Two gearmotors, about 85 kg each, hang side by side under a cart's frame. Design the member that they hang from.

Datum is the cart's centre line and the wheels' axis, seen from above. The main beams' inner faces are at 450 on each side. Each gearbox is centred at 205 across. Its foot is 25 thick and faces up, with holes for four M16 at 125 across and 90 along from its centre. A 3 mm shim lies on top. Two 10 mm dowels per gearbox stand at opposite corners, 125 across and 60 along, and are reamed through foot and bed once the shafts are in line.

Two cross webs, 20 thick, stand on your part at 120 either way along, and brace it to the deck. Braking puts 1500 N m on each gearbox about the wheels' axis. The frame can't go on a milling machine after welding. 60 a year.

With no machining after welding, the bed has to be a plain plate whose errors the shim can take up. It is plasma cut from S355, 900 x 300 x 25, and welded between the beams and to the cross webs. At 300 wide it stands 20 mm outside those webs, which leaves a ledge for their welds.

Braking pulls on one row of bolts with 1500 N m / 180 mm = 8.3 kN. The webs stand only 30 mm beyond the rows, so bending is small: 1500 / 0.24 = 6.3 kN x 30 mm, over the 300 mm round one gearbox's bolts less two holes, gives about 7 MPa. The thickness serves the threads and dowels instead.

Eight M16 holes are tapped after welding with a portable drill. The four dowel holes get their final size and place only when they are reamed together with the gearbox feet.

The part in CadQuery (millimetres):

```python
"""Gearbox bed."""

import cadquery as cq

SIDES = (-1, 1)  # left, right
PAD_T = 25
BEAM_X = 550
BEAM_W = 200
BEAM_IN = BEAM_X - BEAM_W / 2
GEARBOX_X = 205
GEARBOX_BOLTS = [(i * 125, j * 90) for i in SIDES for j in SIDES]
GEARBOX_DOWELS = [(i * 125, i * 60) for i in SIDES]  # reamed through foot and bed together once the coupling is in line
BED_W = 300

BED_BOLTS = [(i * GEARBOX_X + x, y) for i in SIDES for x, y in GEARBOX_BOLTS]
BED_DOWELS = [(i * GEARBOX_X + x, y) for i in SIDES for x, y in GEARBOX_DOWELS]

bed = (
    cq.Workplane("XY")
    .rect(2 * BEAM_IN, BED_W)
    .pushPoints(BED_BOLTS)
    .circle(16 / 2)
    .pushPoints(BED_DOWELS)
    .circle(10 / 2)
    .extrude(PAD_T)
)

result = bed
```
